Design the body of a right outer wing panel, which passes air load to spars bonded in from below. Measure outward from the joint, aft from the root's leading edge, and up from the flat underside. A 4 mm root rib has a 260 mm chord; the section is 11.7% deep. The panel ends at 1,000 mm with a straight trailing edge and at least 0.19 m². A 20 mm square spar runs to 640, centred 105 aft. A 10 mm square one continues from 638 to 964, angled 13° aft, its lower face 1 mm up. A 662 × 48 mm aileron, centred at 628, hinges 212 aft and 5 up on 3 mm pins, 60 and 290 either side of centre. Its servo frame, 10 mm deep, fills 585 to 637 outward and 130 to 180 aft; the lead arrives 125 aft. A 6 mm dowel enters 185 aft, 8 up. Lift: 120 N. 30 yearly.

Spread over the panel, 120 N is under 600 Pa, so rigid foam is strong enough and the spars do the rest. It is routed from a block in two set-ups, then drilled for hinges and dowel and painted.

The chord falls from 260 to 185 mm at 820 mm out, then to 105 mm at the tip. That gives 0.209 m² and keeps the deep part of the section over the angled spar. About 2 mm of foam is left over the end of the 20 mm spar. The aileron ends where the chord is still 123 mm: the straight rear wedge covers 40% of that, or 49 mm, just enough for a 48 mm surface.

The spar slots are 0.1 mm over size for glue and open below, so the spars drop in. Their inside corners have a 3 mm radius, as a cutter leaves them. The aileron's opening has 1.5 mm at each end and its edge stands 0.5 mm ahead of the hinge. A duct 10 mm wide and 12 mm deep takes the servo lead.

The part in CadQuery (millimetres):

```python
"""Right core."""

import cadquery as cq

CHORD, KINK_CHORD, TIP_CHORD = 260, 185, 105  # the trailing edge is straight
PANEL, KINK = 1000, 820
NOSE_HEIGHT, THICKNESS, CREST, FLAT_FROM, WEDGE_FROM = 0.035, 0.117, 0.31, 0.22, 0.6  # flat-bottomed section, in chords
TRAILING_EDGE, WEDGE_SLOPE = 1, 0.2
ROOT_RIB = 4
GLUE = 0.1
SPAR, SPAR_WALL, SPAR_Y = 20, 1, 105  # square tube
PANEL_SPAR = 640
TIP_SPAR = 10
TIP_SWEEP = 13
TIP_RUN = 335
TIP_KNEE = 638
DOWEL, DOWEL_Y, DOWEL_Z = 6, 185, 8
DUCT = 10
DUCT_DEPTH = 12
DUCT_Y = 125
SURFACE_CHORD, HINGE_Z, HINGE_GAP, END_GAP = 48, 5, 1, 1.5
HINGE_Y = CHORD - SURFACE_CHORD
HINGE_HOLE = 3.1
HINGE_DEPTH = 15
AILERON_LENGTH, AILERON_X, AILERON_HINGES = 662, 628, (-290, -60, 60, 290)
ROD_SPAN = 50
SERVO_THICK = 10
BAY_AXIAL, BAY_CHORDWISE, BAY_CORNER = (-43, 9), (-32, 18), 3
FAR = 300


def grown(limits, by):
    return limits[0] - by, limits[1] + by


def foil_curves(chord):
    """Control points (y, z) of the section's lower nose, upper nose and back, from its leading edge."""
    nose, top = NOSE_HEIGHT * chord, THICKNESS * chord
    wedge = [(s * chord, TRAILING_EDGE + (1 - s) * chord * WEDGE_SLOPE) for s in (0.5, WEDGE_FROM)]
    return [
        [(FLAT_FROM * chord, 0), (0.07 * chord, 0), (0, 0.008 * chord), (0, nose)],
        [(0, nose), (0, 0.075 * chord), (0.12 * chord, top), (CREST * chord, top)],
        [(CREST * chord, top), (0.42 * chord, top), *wedge],
    ]


def foil(chord, x=0, y=0, z=0):
    """The wing's section across x, with its leading edge at y and its underside at z."""
    lower, upper, back = foil_curves(chord)
    return (
        cq.Workplane("YZ", origin=(x, y, z))
        .bezier(lower)
        .bezier(upper)
        .bezier(back)
        .lineTo(chord, TRAILING_EDGE)
        .lineTo(chord, 0)
        .close()
        .val()
    )


def rounded_block(xs, ys, zs, radius):
    """A box with round upright corners, as a cutter leaves a pocket."""
    return (
        cq.Workplane("XY", origin=(xs[0], ys[0], zs[0]))
        .box(xs[1] - xs[0], ys[1] - ys[0], zs[1] - zs[0], centered=False)
        .edges("|Z")
        .fillet(radius)
    )


def bay_limits(x, side, hinge_y):
    """The servo bay of an aileron centred at x: its limits along the span and along the chord."""
    xs = sorted(x + side * u for u in BAY_AXIAL)
    ys = [hinge_y - ROD_SPAN + v for v in BAY_CHORDWISE]
    return grown(xs, GLUE), grown(ys, GLUE)


def servo_bay(x, side, hinge_y):
    return rounded_block(*bay_limits(x, side, hinge_y), (-1, SERVO_THICK), BAY_CORNER)


def hinge_holes(stations, hinge_y):
    return (
        cq.Workplane("XZ", origin=(0, hinge_y, HINGE_Z))
        .pushPoints([(x, 0) for x in stations])
        .circle(HINGE_HOLE / 2)
        .extrude(HINGE_DEPTH)
    )


PANEL_DUCT = (-10, AILERON_X - 25), (DUCT_Y - DUCT / 2, DUCT_Y + DUCT / 2)
TIP_SLOT = (0, TIP_RUN + BAY_CORNER), grown((0, 0), (TIP_SPAR + GLUE) / 2), SPAR_WALL + TIP_SPAR + GLUE / 2
AILERON_CUT = (AILERON_X - AILERON_LENGTH / 2 - END_GAP, AILERON_X + AILERON_LENGTH / 2 + END_GAP)
PANEL_STATIONS = [(ROOT_RIB, CHORD), (KINK, KINK_CHORD), (PANEL, TIP_CHORD)]


def make_left_core():
    wing = cq.Solid.makeLoft([foil(chord, x, CHORD - chord) for x, chord in PANEL_STATIONS], True)
    spar_slot = rounded_block(
        (-10, PANEL_SPAR + 4), grown((SPAR_Y, SPAR_Y), (SPAR + GLUE) / 2), (-1, SPAR + GLUE / 2), BAY_CORNER
    )
    tip_slot = (
        rounded_block(*TIP_SLOT[:2], (-1, TIP_SLOT[2]), BAY_CORNER)
        .rotate((0, 0, 0), (0, 0, 1), TIP_SWEEP)
        .translate((TIP_KNEE, SPAR_Y, 0))
    )
    dowel_hole = (
        cq.Workplane("YZ", origin=(ROOT_RIB, DOWEL_Y, DOWEL_Z))
        .circle((DOWEL + GLUE) / 2)
        .extrude(10)
    )
    return (
        cq.Workplane(obj=wing)
        .cut(spar_slot)
        .cut(tip_slot)
        .cut(rounded_block(*PANEL_DUCT, (-1, DUCT_DEPTH), BAY_CORNER))
        .cut(rounded_block(AILERON_CUT, (HINGE_Y - HINGE_GAP / 2, FAR), (-1, 40), END_GAP))
        .cut(servo_bay(AILERON_X, 1, HINGE_Y))
        .cut(hinge_holes([AILERON_X + x for x in AILERON_HINGES], HINGE_Y))
        .cut(dowel_hole)
    )


part = make_left_core()

result = part.mirror("YZ")
```
